- Holds the air cylinder, rack and pinion that turn a gate valve's shaft.
- Datum: shaft axis and the face of the valve's boss, 97 mm across. Two M8 holes on a 77 mm circle, 10° off the rack's direction. Beside the boss, the valve's wall rises to height -40.
- A flange in the middle, 70 mm round with 52 mm flats, centres the housing. Above it turn a 56 mm pinion and its nut, up to height 41.
- Rack axis: 34 mm beside the shaft, height 27. Along it, from the shaft: 80 mm piston between -157.5 and -83.8; 32 mm bush up to -45; 25 mm bush from 29 to 43, fitted from the cylinder's end; 22 mm rod reaching 98.7.
- End cover: 82 mm rim at -167, held by a circlip.
- On top, at 49: 18 mm shaft bush; indicator box, held by four M3 screws on a 62 mm square in line with the rack.
- Air: 4 to 7 bar, two G1/8 fittings; stroke 3 s or less; 80 °C.
- 600 a year.

- **One casting:** sand-cast A356 joins cylinder, gear drum and rack tube, so bores machined in one piece keep the rack in line with the pinion. The mould parts at the rack's height, with 1° of draft.
- **Cylinder:** the 6.5 mm wall sees 0.7 × 80/(2 × 6.5) = 4.3 MPa. A 96 mm collar at the mouth leaves 5.25 mm outside the circlip groove; the 93 mm barrel would leave 3.75.
- **Gear room:** its 70 mm round ends centre on the flange. Flat sides 57 mm apart leave 5.75 mm of wall beside the screw holes, which a full 70 mm round would cut into.
- **Small bush's way:** 25.5 mm, so that the bush is tight only in its last 14 mm.
- **Air:** both fittings share one pad. Galleries are drilled from outside and plugged. Each air passage ends in a 1 mm throttle, for an estimated 2 s stroke, still to be tested.

The model, in build123d:

```python
"""Actuator housing. The origin lies on the shaft axis, 72 mm below the boss's face; x runs along the rack."""

from math import cos, radians, sin, tan
from build123d import *

BOSS_D, BOSS_Z = 97, 72
FEED_FLANGE = 70
DRUM_D, DRUM_TOP, DRAFT = 98, 121, 1
DRUM_PCD, DRUM_TURN, DRUM_SEAT = 77, 10, 112
GEAR_ROOM_W, GEAR_ROOM_Z = 57, 114
TOP_BUSH_D = 18
RACK_Y, RACK_Z = 34, 99
CYL_D, COLLAR_D, COLLAR_L, TUBE_D = 93, 96, 14, 40
MOUTH_X, CYL_END, CONE_END, TUBE_END = -175, -68, -56, 114
COVER_D = 82
COVER_X = MOUTH_X + 8
CYL_BORE, CYL_LEAD, FLOOR_X = 80, 0.7, -81
COVER_T, COVER_RIM = 9.5, 2  # its seal lies on the smaller spigot, and passes clear of the circlip's groove
PISTON_X = COVER_X + COVER_T
BUSH_D = 32
BUSH_END = -45
TAIL_D, TAIL_WAY, TAIL_L, TAIL_END = 25, 25.5, 14, 43  # only the seat itself is tight
TUBE_BORE, TUBE_FLOOR = 23, 101
AIR_X, AIR_Y = (-121, -103), 56
PAD_X, PAD_REACH, PAD_H = (-132, -92), 64, 18
SPOT_D, SPOT_DEPTH = 17, 1.5
GALLERY_X, GALLERY_REACH, GALLERY_Y = (-165, -75), 59, 52
CROSS_X = (PISTON_X + 3.5, FLOOR_X - 3)
THROTTLE_D, THROTTLE_L = 1, 4  # slows a stroke to about 2 s
COVER_CLIP = (85.5, COVER_X - 2.65 / 2, 2.65)
AIR_TAP = (9.73, 8.8, 7.5, 10.5)  # G1/8, ISO 228
BOX_TAP = (3, 2.5, 6, 7.5)
PLUG_TAP = (5, 4.2, 8.5)
UP = (Align.CENTER, Align.CENTER, Align.MIN)


def circle_of(radius, count, start=0):
    return [(radius * cos(radians(start + k * 360 / count)), radius * sin(radians(start + k * 360 / count))) for k in range(count)]


DRUM_SCREWS = circle_of(DRUM_PCD / 2, 2, DRUM_TURN)
AIR_PORTS = [(x, RACK_Y + AIR_Y) for x in AIR_X]
BOX_SCREWS = [(x, y) for x in (-31, 31) for y in (-31, 31)]
ALONG_RACK = Location((0, RACK_Y, RACK_Z), (0, 90, 0))
PLUGS = [Location((x, RACK_Y + GALLERY_Y, RACK_Z), (0, turn, 0)) for x, turn in zip(GALLERY_X, (-90, 90))] + \
        [Location((x, RACK_Y + GALLERY_REACH, RACK_Z), (-90, 0, 0)) for x in CROSS_X]
AIR_DEPTHS = [abs(end - port) for end, port in zip(GALLERY_X, AIR_X)] + [GALLERY_REACH - CYL_BORE / 2 - THROTTLE_L] * 2
THROTTLES = [place * Pos(0, 0, -AIR_DEPTHS[-1]) for place in PLUGS[2:]]


def turned(*points):
    """A profile of (radius, z), revolved about z."""
    with BuildPart(mode=Mode.PRIVATE) as part:
        with BuildSketch(Plane.XZ):
            with BuildLine():
                Polyline(*points, close=True)
            make_face()
        revolve()
    return part.part


def drilled(d, depth, angle=140):
    """A hole from z = 0 down, with the drill's point."""
    return turned((0, 0), (d / 2, 0), (d / 2, -depth), (0, -depth - d / 2 / tan(radians(angle / 2))))


def tapped(d, core, thread, depth, angle=140):
    return drilled(core, depth, angle) + turned((0, 0), (d / 2, 0), (d / 2, -thread), (0, -thread))


def groove(r, root_d, z, width):
    """Profile points of a square groove about z, rising."""
    return [(r, z - width / 2), (root_d / 2, z - width / 2), (root_d / 2, z + width / 2), (r, z + width / 2)]


def housing_casting(stock=0):
    """Drum, cylinder, rack tube and air pad, parted at the rack's height; stock lies on the three faces that are milled."""
    with BuildPart(mode=Mode.PRIVATE) as barrel:
        add(turned((0, MOUTH_X), (CYL_D / 2, MOUTH_X), (CYL_D / 2, CYL_END), (TUBE_D / 2, CONE_END), (TUBE_D / 2, TUBE_END - 9),
                   (TUBE_D / 2 - 5, TUBE_END - 0.4), (0, TUBE_END)))
        fillet(barrel.edges().filter_by(GeomType.CIRCLE).filter_by_position(Axis.Z, CYL_END, CONE_END), 6)
    with BuildPart(mode=Mode.PRIVATE) as casting:
        for height in (DRUM_TOP + 10 - RACK_Z, BOSS_Z - stock - RACK_Z):
            with BuildSketch(Plane.XY.offset(RACK_Z)):
                Circle(DRUM_D / 2)
            extrude(amount=height, taper=DRAFT)
        add(ALONG_RACK * barrel.part)
        fillet(casting.edges(Select.NEW), 3)
        with BuildSketch(Plane.XY.offset(RACK_Z)) as pad:
            for (x0, x1), reach in ((GALLERY_X, GALLERY_REACH), (PAD_X, PAD_REACH)):
                with Locations((x0, RACK_Y)):
                    Rectangle(x1 - x0, reach, align=Align.MIN)
            fillet(pad.vertices(), 2)
        extrude(amount=PAD_H / 2, both=True, taper=DRAFT)
        fillet(casting.edges(Select.NEW), 2)
        add(ALONG_RACK * turned((0, MOUTH_X - stock), (COLLAR_D / 2, MOUTH_X - stock), (COLLAR_D / 2, MOUTH_X + COLLAR_L), (0, MOUTH_X + COLLAR_L + COLLAR_D / 2)))
        with Locations((0, 0, DRUM_TOP + stock)):
            Cylinder(BOSS_D / 2 + 5, 20, align=UP, mode=Mode.SUBTRACT)
    return casting.part


def gear_room():
    """Its round ends centre on the flange; its flat sides leave wall round the two screws."""
    with BuildSketch(mode=Mode.PRIVATE) as room:
        Circle(FEED_FLANGE / 2)
        Rectangle(GEAR_ROOM_W, DRUM_D, rotation=DRUM_TURN, mode=Mode.INTERSECT)
        fillet(room.vertices(), 9)
    return room.sketch


def drum_notches():
    with BuildSketch(mode=Mode.PRIVATE) as notches, PolarLocations(DRUM_PCD / 2 + 5, 2, DRUM_TURN):
        SlotCenterToCenter(10, 15)
    return notches.sketch


seat, bore, step = COVER_D / 2, CYL_BORE / 2, COVER_X + COVER_RIM
with BuildPart() as housing:
    add(housing_casting())
    add(ALONG_RACK * turned((0, MOUTH_X), (seat + 1, MOUTH_X), (seat, MOUTH_X + 1.7), *groove(seat, *COVER_CLIP), (seat, step),
                            (bore + CYL_LEAD, step), (bore, step + 1.2), (bore, FLOOR_X), (BUSH_D / 2, FLOOR_X), (BUSH_D / 2, BUSH_END), (TAIL_WAY / 2, BUSH_END),
                            (TAIL_WAY / 2, TAIL_END - TAIL_L), (TAIL_D / 2, TAIL_END - TAIL_L), (TAIL_D / 2, TAIL_END), (0, TAIL_END)), mode=Mode.SUBTRACT)
    add(ALONG_RACK * Rot(180, 0, 0) * drilled(TUBE_BORE, TUBE_FLOOR), mode=Mode.SUBTRACT)
    extrude(gear_room(), amount=GEAR_ROOM_Z, dir=(0, 0, 1), mode=Mode.SUBTRACT)
    Hole(TOP_BUSH_D / 2, DRUM_TOP)
    with Locations(DRUM_SCREWS):
        Hole(4.25, DRUM_TOP)
    extrude(Pos(0, 0, DRUM_SEAT) * drum_notches(), amount=DRUM_TOP - DRUM_SEAT, mode=Mode.SUBTRACT)
    with Locations((0, 0, DRUM_TOP)), Locations(BOX_SCREWS):
        add(tapped(*BOX_TAP), mode=Mode.SUBTRACT)
    with Locations((0, 0, RACK_Z + PAD_H / 2 - SPOT_DEPTH)), Locations(AIR_PORTS):
        Cylinder(SPOT_D / 2, 5, align=UP, mode=Mode.SUBTRACT)
        add(tapped(*AIR_TAP), mode=Mode.SUBTRACT)
    for place, depth in zip(PLUGS, AIR_DEPTHS):
        add(place * tapped(*PLUG_TAP, depth, 118), mode=Mode.SUBTRACT)  # air galleries
    with Locations(THROTTLES):
        Hole(THROTTLE_D / 2, THROTTLE_L + 1)

result = housing.part
```
